Each side of a robot's wrist has an open gear room that must be closed.

- Datum: the tilt axis, with z measured outward from the wrist's centre. The cheek's face is at z = 46.
- Opening in the cheek: 88 mm. Round it are five M3 threads, 8 mm deep, on a 96 mm circle.
- A crown gear turns inside. Its back slopes from 82.5 mm across at z = 47 to 40 mm at z = 52. Screw heads on it reach z = 56 within a 35 mm circle.
- The cheek leaves a clear circle of 112 mm outside.
- On one side a trim cover lies over the middle. It starts at z = 58 and leaves a round space of 47 mm up to z = 61.
- Keeps grease in, and mortar splashes and wash water out.
- Must come off for greasing and setting the gears.
- 100 a year, the same for both sides.

The gear's back is a shallow cone with screw heads in the middle, so the cap follows it inside: 86 mm across up to z = 48, sloping in to 43 mm at z = 53.5, then a pocket to z = 57. That leaves about 1.3 mm to the gear and 1 mm to the screw heads.

Over that pocket the cap is 3 mm thick. To get there it needs a 46 mm boss up to z = 60, which fits the trim cover's 47 mm space. The rest stays at z = 57.5, under the cover's edge, so one cap suits both sides.

Everything is round, so I turn it from 6061 bar, then drill and tumble it. Wet mortar eats bare aluminium, so the outside is painted; the spigot and the joint face stay bare. An 87.8 mm spigot, 2 mm deep, centres it in the opening. The outside is 108.5 mm across with a 10 mm radius, from which mortar wipes off. The five M3 heads are sunk, with 3 mm of metal under each. Flange sealant closes the joint.

The model, in OpenSCAD:

```openscad
// Wrist cap.

$fn = 96;
eps = 0.01;

CLEARANCE = 3.4;    // M3
COUNTERBORE = 6.5;  // M3

CHEEK_FACE = 46;
CROWN_ROOM = 88;
CAP_SCREWS = 5;
CAP_SCREW_CIRCLE = 96;
CAP_SEAT = 49;
CAP_FACE = 57.5;
CAP_TOP = 60;
CAP_BOSS = 46;
CAP_PILOT = CROWN_ROOM - 0.2;
CAP_FOOT = 108.5;   // diameter at the cheek face
CAP_SHOULDER = 105; // diameter at the cap face, before rounding
CAP_ROUND = 10;
PILOT_CHAMFER = 0.3;
BOSS_CHAMFER = 1;

// The rounded shoulder, tangent to the leaning side and to the cap face
lean = atan2((CAP_FOOT - CAP_SHOULDER) / 2, CAP_FACE - CHEEK_FACE);
round_r = CAP_SHOULDER / 2 - CAP_ROUND * tan((90 - lean) / 2);
round_z = CAP_FACE - CAP_ROUND;
round_steps = 24;
shoulder = [
    for (k = [0 : round_steps])
        let (a = lean + (90 - lean) * k / round_steps)
        [round_r + CAP_ROUND * cos(a), round_z + CAP_ROUND * sin(a)]
];

// The half section, up the outside and down the inside
module half_section() {
    polygon(concat(
        [
            [CAP_PILOT / 2 - PILOT_CHAMFER, CHEEK_FACE - 2],
            [CAP_PILOT / 2, CHEEK_FACE - 2 + PILOT_CHAMFER],
            [CAP_PILOT / 2, CHEEK_FACE],
            [CAP_FOOT / 2, CHEEK_FACE]
        ],
        shoulder,
        [
            [CAP_BOSS / 2, CAP_FACE],
            [CAP_BOSS / 2, CAP_TOP - BOSS_CHAMFER],
            [CAP_BOSS / 2 - BOSS_CHAMFER, CAP_TOP],
            [0, CAP_TOP],
            [0, 57],
            [40 / 2, 57],
            [43 / 2, 53.5],
            [CROWN_ROOM / 2 - 1, 48],
            [CROWN_ROOM / 2 - 1, CHEEK_FACE - 2]
        ]
    ));
}

module bolt_circle(diameter, count) {
    for (k = [0 : count - 1])
        rotate([0, 0, 360 * k / count])
            translate([diameter / 2, 0, 0])
                children();
}

module screw_hole() {
    // counterbore
    translate([0, 0, CAP_SEAT])
        cylinder(d = COUNTERBORE, h = CAP_FACE - CAP_SEAT + eps);
    // clearance hole
    translate([0, 0, CHEEK_FACE - eps])
        cylinder(d = CLEARANCE, h = CAP_SEAT - CHEEK_FACE + 2 * eps);
}

difference() {
    rotate_extrude($fn = 240) half_section();
    bolt_circle(CAP_SCREW_CIRCLE, CAP_SCREWS) screw_hole();
}
```
